This panel closes one bay of a robot's pedestal in a steel mill. Fitters take it off to reach the floor anchors.

- Bay: 475 mm wide, from the floor up to the underside of the top plate at 865 mm. Leave a visible gap to the panels on both sides.
- Top: two M6 screws come down through the top plate, 198 mm either side of the bay's middle and 22 mm behind the panel's outer face.
- Bottom: the edge of a 20 mm floor plate lies 2.5 mm behind the outer face. It holds two 60 N magnets, 10 mm above the floor and 198 mm either side of the middle. Their faces stand 0.5 mm out of the edge.
- It carries its own weight and knocks from boots and trolleys, and must not drum.
- Scale dust and weld spatter.
- 200 a year.

The magnets need steel, and a flat cover at 200 a year suits laser cutting and folding, so I use 2 mm DC01 with a powder coat. It leaves 0.5 mm to the floor plate's edge.

The panel is 472 mm wide, which gives 1.5 mm of gap on each side, and 863 mm high, so it ends 2 mm above the floor. A 32 mm lip along the top lies under the top plate. Its two 8.7 mm holes take self-clinching M6 nuts, so the fitter needs no spanner behind the panel.

A plain sheet of this size would drum. Both long edges fold back 14 mm to stiffen it. These returns stop 22 mm above the floor, just over the floor plate, so the foot of the panel can close flat on the magnets. All bends have a 2 mm inside radius and go the same way.

With the returns alone, the panel would still drum when a boot hits it: even with all four edges held, the flat between them has its lowest note at about 29 Hz, and bare steel hardly damps it. So a self-adhesive damping mat of butyl rubber with an aluminium face, 300 x 600 mm and 2 mm thick, goes on the middle of the inner face, where the flat swings most. It is stuck on after the powder coat, as the oven would spoil it, and adds about 0.6 kg.

The part in build123d (millimetres):

```python
"""Side panel. The origin is the middle of its top edge, on the outer face and 865 above the floor; y points up, and z into the pedestal."""

import math
from typing import NamedTuple
from build123d import *

PEDESTAL_H = 905
WORLD = Location()
Z = Vector(0, 0, 1)


def polar(r, angle, centre=(0, 0)):
    return centre[0] + r * math.cos(math.radians(angle)), centre[1] + r * math.sin(math.radians(angle))


def turned_to(place, way):
    return (place * Pos(way)).position - place.position


def rounded(corners):
    """The circles that round a polygon of (u, v, radius), anticlockwise; a hollow corner gets a negative radius."""
    circles = []
    for before, (u, v, r), after in zip(corners[-1:] + corners[:-1], corners, corners[1:] + corners[:1]):
        a, b = ((Vector(*p[:2]) - Vector(u, v)).normalized() for p in (before, after))
        centre = Vector(u, v) + (a + b).normalized() * (r / math.sin(math.radians(a.get_angle(b)) / 2))
        circles.append((centre.X, centre.Y, r if b.cross(a).Z > 0 else -r))
    return circles


def oblong(u0, u1, v0, v1, r):
    return rounded([(u1, v1, r), (u0, v1, r), (u0, v0, r), (u1, v0, r)])


def outline(circles, place=WORLD):
    """The face inside a string drawn anticlockwise round circles of (u, v, radius)."""
    runs = []
    for (u0, v0, r0), (u1, v1, r1) in zip(circles, circles[1:] + circles[:1]):
        out = math.atan2(v1 - v0, u1 - u0) - math.acos((r0 - r1) / math.hypot(u1 - u0, v1 - v0))
        runs.append((Vector(*polar(r0, math.degrees(out), (u0, v0))), Vector(*polar(r1, math.degrees(out), (u1, v1)))))
    edges = []
    for (a, b), (c, _) in zip(runs, runs[1:] + runs[:1]):
        edges.append(Edge.make_line(a, b))
        if (c - b).length > 1e-6:
            edges.append(Edge.make_tangent_arc(b, b - a, c))
    return Face(Wire(edges)).moved(place)


def disc(d, place=WORLD):
    return Face(Wire.make_circle(d / 2)).moved(place)


def figure(shape, place=WORLD):
    return outline(shape, place) if isinstance(shape, list) else disc(shape, place)


class Flange(NamedTuple):
    """A leg bent up from the edge a to b of a sheet; its outline and holes are in (along, out)."""

    a: tuple
    b: tuple
    shape: list
    holes: tuple = ()
    angle: float = 90


class Sheet(NamedTuple):
    """A sheet piece; the bends have one thickness as their inside radius."""

    t: float
    shape: object
    holes: tuple = ()  # (u, v, diameter or outline)
    flanges: tuple = ()


def leg(a, b, reach, taper=0, holes=()):
    long = math.dist(a, b)
    return Flange(a, b, rounded([(0, 0, 0), (long, 0, 0), (long - taper, reach, 2), (taper, reach, 2)]), tuple(holes))


def pierced(shape, holes, place=WORLD):
    face = figure(shape, place)
    for u, v, hole in holes:
        face -= figure(hole, place * Pos(u, v))
    return face


def flange_plane(sheet, flange):
    along = (Vector(*flange.b) - Vector(*flange.a)).normalized()
    out = (-Z).rotate(Axis((0, 0, 0), -along), flange.angle)
    return Plane(Vector(*flange.a) + out * sheet.t + Z * 2 * sheet.t, along, out).location


HALF_X = 400
CORNER = 100
TOP_T, FLOOR_T, SKIN_T = 40, 20, 2
UNDER_TOP = PEDESTAL_H - TOP_T
SEAM_X, PANEL_GAP = 175, 3
PANEL_H, PANEL_LIP, PANEL_RETURN, PANEL_SCREW_IN = UNDER_TOP - SKIN_T, 32, 14, 22  # lips and returns
CLINCH_HOLE = 8.7  # M6 self-clinching nut


def panel_screws(width):
    return (-width / 2 + 38, width / 2 - 38) if width > 135 else (-width / 2 + 30, width / 2 - 30)


def panel(width, returns=True, height=PANEL_H, hole=CLINCH_HOLE):
    """It hangs by its lip under the top plate; the returns stiffen it and end just above the floor plate."""
    bend = 2 * SKIN_T
    half = width / 2 - (bend if returns else 0)
    low, high = -height, -bend
    in_by = 4 if returns else 1
    lip = leg((half - in_by, high), (in_by - half, high), PANEL_LIP - bend, 0 if returns else PANEL_LIP - bend, [(half - in_by - u, PANEL_SCREW_IN - bend, hole) for u in panel_screws(width)])
    foot = low + FLOOR_T
    sides = (leg((half, foot), (half, high - 4), PANEL_RETURN - bend), leg((-half, high - 4), (-half, foot), PANEL_RETURN - bend)) if returns else ()
    return Sheet(SKIN_T, oblong(-half, half, low, high, 0), (), (lip, *sides))


FLAT_X = HALF_X - CORNER
SIDE_W = FLAT_X + SEAM_X - PANEL_GAP
SIDE_PANEL = panel(SIDE_W)  # a damping mat, 300 x 600 x 2, is stuck on the middle of its inner face after coating
sheet = SIDE_PANEL

with BuildPart() as part:
    extrude(pierced(sheet.shape, sheet.holes), sheet.t, dir=Z)
    for flange in sheet.flanges:
        a, b, up = Vector(*flange.a), Vector(*flange.b), Z * sheet.t
        revolve(Face(Wire.make_polygon([a, b, b + up, a + up])), Axis(b + up * 2, a - b), flange.angle)
        place = flange_plane(sheet, flange)
        extrude(pierced(flange.shape, flange.holes, place), sheet.t, dir=turned_to(place, Z))

result = part.part
```
